A stabilised camera sits between two arms that roll with it. Both arms are this same piece, turned 180 degrees about the roll axis; 100 a year.

Datum: the camera's centre, x forward along the roll axis, y along the pitch axis. The camera's side face is at y 36.5. The pitch module's base, 36 mm across, has its back at y 51, with three M2 threads on a 31 mm circle, one of them straight ahead. Behind, the roll hub's 35 mm flange meets the yoke at x -58.5. It has a 10 mm pilot, 2 long, and four M2 screws on a 24 mm circle at 45 degrees, two for each half.

Up to two leads, at most 1.5 mm thick, run from the hub's bore to the back of the pitch module, and must be laid in from outside. A fixed tooth, 8 mm wide, begins 19 mm above the roll axis and must stop the yoke at about 50 degrees.

A touchdown loads both arms together with 55 N at the camera. Outdoor use.

The arm bends round the camera, ends in a deep cup and carries leads. Milled from solid, most of the block would be chips, so it is cast in A356. Only the cup and the hub's seat are then milled.

The leads settle the section: a channel 6 mm wide, open on the outside, runs from end to end. A 1 mm rebate takes a cover. Round the knee the channel widens into a pocket with 1.8 mm walls, to save weight.

The arm is 7 mm thick and 18 high. The height sets the roll stop: arccos(9 / 19.4) - arctan(4 / 19) = 50.5 degrees. Half of 55 N, 28 mm beside the pocketed length, twists it: 770 x 1.8 / 51 = 27 MPa, which the casting bears.

The cup is 40 mm outside and surrounds the module's base, which is screwed in from behind. At the back, each half ends 0.25 mm short of the roll axis, so the two never fight over the hub's pilot.

The part in CadQuery (millimetres):

```python
"""Yoke half."""

import cadquery as cq

PITCH = {2: 0.4, 3: 0.5, 4: 0.7, 6: 1}
CLEAR = {2: 2.4, 3: 3.4, 4: 4.5, 6: 6.6}
LEAD_IN = 0.3
PILOT_PLAY = 0.1
PRINT_PLAY = 0.25
CHEEK_Y = 36.5
CUP_D = 40
CUP_FROM = 1
CUP_TO = 19.2
CUP_NECK = (38.6, 5.5)
GHUB_D = 35
GHUB_PILOT = 10
GHUB_PCD = 24
GBASE_D = 36
GBASE_Z = 11.5
GBASE_T = 3
GBASE_PCD = 31
GBASE_TOP = GBASE_Z + GBASE_T
GHUB_THREAD = 4.6
GRECESS_D = 22
CAST_WALL, COVER_T, CHANNEL_W = 1.8, 1, 6  # each yoke half is an open channel, which a cover closes once the leads lie in it
COVER_FROM, COVER_PLAY = GHUB_D / 2 - 3, 0.3  # a cup's screws hold each cover, and its far end springs up under the next hub
CHANNEL_DEPTH = CUP_TO - GBASE_TOP  # the castings' inside corners have R0.5, and are left sharp
YOKE_H, YOKE_BACK, YOKE_T, YOKE_KNEE, YOKE_BEND = 18, -58.5, 7, (-29, 27), 5


def drill_depth(d, depth):
    """How deep the core hole of a blind thread goes."""
    return depth + 2 * PITCH[d]


def tapped(d, depth):
    """A blind tapped hole from z = 0 downward, with its core hole and the drill's point."""
    core, deep = (d - PITCH[d]) / 2, drill_depth(d, depth)
    return (
        cq.Workplane("XZ")
        .polyline([(0, 0), (d / 2, 0), (d / 2, -depth), (core, -depth), (core, -deep), (0, -deep - 0.6 * core)])
        .close()
        .revolve(360, (0, 0, 0), (0, 1, 0))
    )


CHEEK = cq.Plane(origin=(0, CHEEK_Y, 0), xDir=(1, 0, 0), normal=(0, 1, 0))
ROLL_FACE = cq.Plane(origin=(YOKE_BACK, 0, 0), xDir=(0, 0, -1), normal=(-1, 0, 0))


def make_cup():
    neck = cq.Workplane(CHEEK).workplane(offset=CUP_FROM).circle(CUP_NECK[0] / 2).extrude(CUP_NECK[1] - CUP_FROM)
    return (
        cq.Workplane(CHEEK)
        .workplane(offset=CUP_NECK[1])
        .circle(CUP_D / 2)
        .extrude(CUP_TO - COVER_T - CUP_NECK[1])
        .faces("<Y")
        .edges()
        .chamfer(LEAD_IN)
        .union(neck)
    )


def cup_room(play, recess):
    """The room for a module in the link that carries it, with the holes for the base's screws."""
    r = GBASE_D / 2 + play
    holes = (
        cq.Workplane(CHEEK)
        .workplane(offset=GBASE_TOP)
        .polarArray(GBASE_PCD / 2, 0, 360, 3)
        .circle(CLEAR[2] / 2)
        .extrude(CUP_TO - GBASE_TOP)
    )
    return (
        cq.Workplane("XY", origin=(0, CHEEK_Y, 0))
        .polyline([(0, 0), (r + 0.5, 0), (r + 0.5, CUP_FROM), (r, CUP_FROM + 0.5), (r, GBASE_TOP), (GRECESS_D / 2, GBASE_TOP), (GRECESS_D / 2, recess), (0, recess)])
        .close()
        .revolve(360, (0, 0, 0), (0, 1, 0))
        .union(holes)
    )


YOKE_OUT = CHEEK_Y + CUP_TO
YOKE_OUTSIDE = [(YOKE_KNEE[0], YOKE_OUT), (YOKE_BACK, YOKE_KNEE[1])]


def yoke_plan(depth, high):
    """All that lies deeper than this under the yoke's outer face."""
    plan = (
        cq.Workplane("XY", origin=(0, 0, -high / 2))
        .polyline([(CUP_D, -CUP_D), (CUP_D, YOKE_OUT), *YOKE_OUTSIDE, (YOKE_BACK, -CUP_D)])
        .close()
    )
    if depth:
        plan = plan.offset2D(-depth, "intersection")
    return (
        plan.extrude(high)
        .edges("|Z")
        .filter(lambda e: e.Center().x < 0 < e.Center().y)
        .fillet(max(YOKE_BEND - depth, 2))
    )


def yoke_band(outer, inner, high, y0=PRINT_PLAY, x1=0):
    """The yoke between two depths under its outer face, from y0 at its back to x1 at its side."""
    window = (
        cq.Workplane("XY")
        .box(2 * YOKE_OUT, 2 * YOKE_OUT, 2 * high, centered=(False, False, True))
        .translate((x1 - 2 * YOKE_OUT, y0, 0))
    )
    return yoke_plan(outer, high).cut(yoke_plan(inner, high)).intersect(window)


def yoke_channel():
    return yoke_band(-1, CHANNEL_DEPTH, CHANNEL_W, 0)


# the pilot bore and the tapped holes for the roll hub
hub_pilot = cq.Workplane(ROLL_FACE).circle((GHUB_PILOT + PILOT_PLAY) / 2).extrude(-CHANNEL_DEPTH)
hub_thread = tapped(2, GHUB_THREAD).val()
hub_threads = (
    cq.Workplane(ROLL_FACE)
    .polarArray(GHUB_PCD / 2, 45, 360, 4)
    .eachpoint(lambda loc: hub_thread.moved(loc), True)
)

other_half = (
    cq.Workplane("XZ", origin=(YOKE_BACK, PRINT_PLAY, 0))
    .rect(4 * YOKE_T, 2 * GHUB_D)
    .extrude(GHUB_D)
)
cover_end = (
    cq.Workplane("XY")
    .box(COVER_T + COVER_PLAY, YOKE_OUT, 2 * YOKE_H, centered=(False, False, True))
    .translate((YOKE_BACK, COVER_FROM, 0))
)

yoke = (
    cq.Workplane(ROLL_FACE)
    .circle(GHUB_D / 2 + 0.5)
    .extrude(-YOKE_T)
    .cut(other_half)
    .union(yoke_band(0, YOKE_T, YOKE_H))
    .cut(yoke_band(-1, COVER_T, 2 * YOKE_H, COVER_FROM))
    .cut(cover_end)
    .cut(yoke_band(-1, YOKE_T - CAST_WALL, YOKE_H - 2 * CAST_WALL, YOKE_KNEE[1] + 2, -CUP_D / 2 - 0.5))
    .union(make_cup())
    .cut(cup_room(PILOT_PLAY / 2, CUP_TO))
    .cut(yoke_channel())
    .cut(hub_pilot)
    .cut(hub_threads)
)

result = yoke
```
